Both ends of an open HTD 3M belt, 12 mm wide, must be fixed to the slide of a linear axis. Datum: the slide's flat side face, at the slide's middle and the belt's middle height; x is along the travel.

The belt runs parallel to the face with its teeth toward it. The land between the teeth is 3.03 mm from the face, the back 4.23 mm. The ends meet at x = 3. The slide offers two 3 mm holes, 3 deep, at x = -9 and 15 on the belt's middle, and two M3 threads at x = ±4.5, 9.2 below it. A flat plate will close the clamp from outside, after the belt has been laid in.

Each end pulls with up to 170 N, and their difference, up to 89 N, drives the slide. Room: from x = -16.5, where the idler comes close; 8.5 up and 14.8 down, but below 8 only x = ±10.5. We build 6,000 a year.

Twelve tooth grooves, two rims and two pegs would be slow to mill, so the clamp is die-cast in A380 and used as cast. One die half forms teeth, rims and screw holes, the other the back and the pegs. Cut square, the end walls of the grooves, 1.28 mm deep, would have no draft and would drag in the die. They lean by 2°, which shortens each groove's floor from 12.2 to 12.1 mm and still clears the belt.

Six grooves hold each end: 170 / 6 = 28 N a tooth. Behind the grooves 1.75 mm of metal remains over a height of 15 mm, so the two ends pulling apart give 170 / (15 × 1.75) = 6.5 MPa of plain tension. The belt's cords run 2.5 mm outside the middle of this metal, which adds 170 × 2.5 / (15 × 1.75² / 6) = 56 MPa of bending. The sum of 62 MPa, with the rims' help left out, is well under A380's yield strength of about 160 MPa.

The rims stand 0.1 mm lower than the belt's back. The plate squeezes the belt by that much and then meets metal.

The pegs, 2.9 mm at the root, sit at the belt's middle height, in line with the thrust. The two screws pass through a lug below the belt, in cored holes that narrow from 4.0 to 3.4 mm. The body is 37 mm long and ends at x = -15.5, clear of the idler.

The part in FreeCAD (millimetres):

```python
"""Belt clamp. The belt's ends are laid into its open face, six teeth each. The plate then comes down on the lug and both rims, which limit the squeeze.

x is the brief's; y points outward, with the slide's face at y = 9, and z up, with the belt's middle at z = 45.8."""

import math
import FreeCAD as App
import Part
from FreeCAD import Vector

belt_pitch = 3
pulley_teeth = 26
belt_z = 45.8
belt_w = 12
belt_back = 1.2
groove_h = 1.28
groove_r = 0.91
groove_flank = 7
pitch_r = belt_pitch * pulley_teeth / math.tau
pulley_r = pitch_r - 0.38
stem_x = (-12, 18)
stem_y = 9
pillar_w = 6
clamp_x = sum(stem_x) / 2
clamp_teeth = 12
clamp_h = 15
clamp_squeeze = 0.1
lug_x, lug_z, clamp_screw_x, clamp_screw_z = 9.5, 31.4, 4.5, 36.6
clamp_face = pulley_r + belt_back - clamp_squeeze
clamp_screws = [(x, clamp_screw_z) for x in (-clamp_screw_x, clamp_screw_x)]
clamp_pegs = [(x, stem_y, belt_z) for x in (stem_x[0] + pillar_w / 2, stem_x[1] - pillar_w / 2)]


def peg(spots, d, h, draft=2.5):
    """Drafted bosses or cored holes: d across at their spots, narrowing toward -y."""
    return [Part.makeCone(d / 2, d / 2 - h * math.tan(math.radians(draft)), h, Vector(*spot), Vector(0, -1, 0))
            for spot in spots]


def across(points, half):
    """A prism along x through (y, z) points, half to each side of clamp_x."""
    corners = [Vector(clamp_x - half, y, z) for y, z in points]
    return Part.Face(Part.makePolygon(corners + corners[:1])).extrude(Vector(2 * half, 0, 0))


clamp_half = clamp_teeth * belt_pitch / 2 + 0.5
clamp_outline = [(-lug_x, lug_z), (lug_x, lug_z), (lug_x, belt_z - clamp_h / 2), *((clamp_x + sx * clamp_half, belt_z + sz * clamp_h / 2) for sx, sz in ((1, -1), (1, 1), (-1, 1), (-1, -1))),
                 (-lug_x, belt_z - clamp_h / 2)]
clamp_corner, clamp_hole = 1.3, 3.4


def clamp_plan(y, inset=0):
    """The clamp's outline at y with its square corners rounded, moved inward by inset."""
    points = [Vector(x, y, z) for x, z in clamp_outline]
    arcs = []
    for before, corner, after in zip(points[-1:] + points[:-1], points, points[1:] + points[:1]):
        a, b = (corner - before).normalize(), (after - corner).normalize()
        turn = a.x * b.z - a.z * b.x  # 1 at outer corners, -1 at inner ones
        centre = corner + (b - a) * clamp_corner
        r = clamp_corner - turn * inset
        arcs.append((centre - b * r, centre + (a - b) * (r / math.sqrt(2)), centre + a * r))
    edges = []
    for arc, following in zip(arcs, arcs[1:] + arcs[:1]):
        edges.append(Part.Arc(*arc).toShape())
        edges.append(Part.LineSegment(arc[2], following[0]).toShape())
    return Part.Wire(edges)


def belt_groove(rim, half):
    """An H3M groove along z that opens toward +y, in a rim at y = rim, half to each side of belt_z."""
    centre, flank = rim - groove_h + groove_r, math.radians(groove_flank)
    u, v = centre - groove_r * math.sin(flank), groove_r * math.cos(flank)
    mouth = v + (rim + 1 - u) * math.tan(flank)
    z = belt_z - half
    start, end = Vector(-v, u, z), Vector(v, u, z)
    arc = Part.Arc(start, Vector(0, rim - groove_h, z), end).toShape()
    sides = Part.makePolygon([end, Vector(mouth, rim + 1, z), Vector(-mouth, rim + 1, z), start])
    return Part.Face(Part.Wire([arc] + sides.Edges)).extrude(Vector(0, 0, 2 * half))


bed = belt_w / 2 + 0.1
groove = belt_groove(pulley_r, bed)

inset = (clamp_face - stem_y) * math.tan(math.radians(1.5))
clamp = Part.makeLoft([clamp_plan(stem_y), clamp_plan(clamp_face, inset)], True, True)

clamp = clamp.cut(across([(pulley_r, belt_z - bed), (clamp_face, belt_z - bed - 0.1),
                          (clamp_face, belt_z + bed + 0.1), (pulley_r, belt_z + bed)], clamp_half + 1))
clamp = clamp.cut([groove.translated(Vector(clamp_x + (i - (clamp_teeth - 1) / 2) * belt_pitch, 0, 0))
                   for i in range(clamp_teeth)])

# the grooves' end walls lean by 2 degrees for the die
root = groove_h + 0.2  # runs on into the metal under the grooves
lean = root * math.tan(math.radians(2))
walls = [across([(pulley_r, belt_z + s * bed), (pulley_r - root, belt_z + s * (bed - lean)),
                 (pulley_r - root, belt_z + s * (bed + 0.5)), (pulley_r, belt_z + s * (bed + 0.5))],
                clamp_teeth * belt_pitch / 2) for s in (-1, 1)]
clamp = clamp.multiFuse(walls).removeSplitter()

clamp = clamp.multiFuse(peg(clamp_pegs, 2.9, 2.4, 2)).removeSplitter()
clamp = clamp.cut(peg([(x, clamp_face, z) for x, z in clamp_screws], clamp_hole + 0.6, clamp_face - stem_y, 4))

result = clamp
Part.show(result)
```
